A coolant tank slides into a machine base from the rear and has to be guided and carried there. The tank is 310 wide and 624 long, has a flat bottom whose long edges are rounded to 4 mm, and weighs about 55 kg full. Design the runner for one side; both sides use the same piece, so 300 are needed a year.

Take the middle of the tank's bottom as datum, y toward the rear. The base has a flat steel floor. The rear wall's inner face is at y = 340, and its opening has a sill 3 mm above the floor. To the left, a bulkhead stands at x = -166. The tank is pulled out every time the chips are emptied, with wet hands and grit about.

The runner has to do two things: hold the tank above the sill and keep it straight. An angle does both, so I fold one of 40 x 40 mm, 650 mm long, from 4 mm S235 sheet and weld it to the floor, where it is painted with the base.

The tank rides on the flat leg. At 4 mm thick it lifts the bottom 1 mm over the sill, so the tank doesn't catch on its way out. The upright leg guides the tank's side. I set it 1 mm off the tank, which gives 2 mm of play between the pair and leaves room for paint and grit.

The length carries the tank from end to end with 13 mm over at each end, 3 mm of it bevelled, and stops 15 mm short of the rear wall. The flat leg lies on the floor, so the 55 kg doesn't bend it. The piece needs no holes.

Rolled angle would save the folding, but in this size it has a 6 mm radius in its root, against 4 mm on the tank's edges. The tank would ride on the two roots, 0.3 mm above the flat legs and with no side play. So the angle is folded, with an inside radius of 4 mm at most.

A tank that has been right out comes back in over the sill, and would butt against square ends, as the flat legs stand 1 mm higher. So both ends have a 3 mm bevel, on top of the flat leg and on the upright leg's inner face, cut across the sheet before it is folded. With both ends alike, the piece turned round serves the other side.

With the 1 mm of play, the bevel catches a tank that is up to 4 mm off to one side. I have asked the rear wall's designer for an opening 316 mm wide, which lets the tank stray by only 3 mm.

CAD program (build123d, mm):

```python
"""Tank runner, drawn as the left one. y is the brief's; x = 0 is the upright leg's outer face, 160 to the left of the tank's middle, and z = 0 is the floor, 4 under the tank's bottom."""

import math
from build123d import *

TANK_L = 620
RUNNER_W, RUNNER_T, RUNNER_FROM, RUNNER_TO = 40, 4, -TANK_L / 2 - 15, TANK_L / 2 + 15
RUNNER_BEND, RUNNER_BEVEL = 4, 3  # the fold's inside radius, no larger than that of the tank's edges; and the lead-in at both ends
Y = Vector(0, 1, 0)


def sketch(points):
    """A face through corners (x, y) or (x, y, radius)."""
    spots, runs = [Vector(*p[:2]) for p in points], []
    for k, p in enumerate(points):
        here, r = spots[k], p[2] if len(p) > 2 else 0
        a, b = (spots[k - 1] - here).normalized(), (spots[(k + 1) % len(spots)] - here).normalized()
        half = math.radians(a.get_angle(b)) / 2
        runs.append([here + a * r / math.tan(half), here + (a + b).normalized() * (r / math.sin(half) - r), here + b * r / math.tan(half)] if r else [here])
    edges = []
    for run, following in zip(runs, runs[1:] + runs[:1]):
        if len(run) > 1:
            edges.append(Edge.make_three_point_arc(*run))
        if (following[0] - run[-1]).length > 1e-6:
            edges.append(Edge.make_line(run[-1], following[0]))
    return Face(Wire(edges))


def pad_y(points, y0, y1, mode=Mode.ADD):
    """Extrudes an outline in (x, z) from y0 to y1."""
    extrude(Plane.XZ.offset(-y0) * sketch(points), y1 - y0, dir=Y, mode=mode)


with BuildPart() as runner:
    pad_y([(0, 0, RUNNER_BEND + RUNNER_T), (RUNNER_W, 0), (RUNNER_W, RUNNER_T), (RUNNER_T, RUNNER_T, RUNNER_BEND), (RUNNER_T, RUNNER_W), (0, RUNNER_W)], RUNNER_FROM, RUNNER_TO)
    ends = runner.edges().group_by(Axis.Y)
    chamfer([edge for edge in [*ends[0], *ends[-1]] if min(edge.center().X, edge.center().Z) > RUNNER_T - 0.1], RUNNER_BEVEL)  # round the inside of the angle

result = runner.part
```
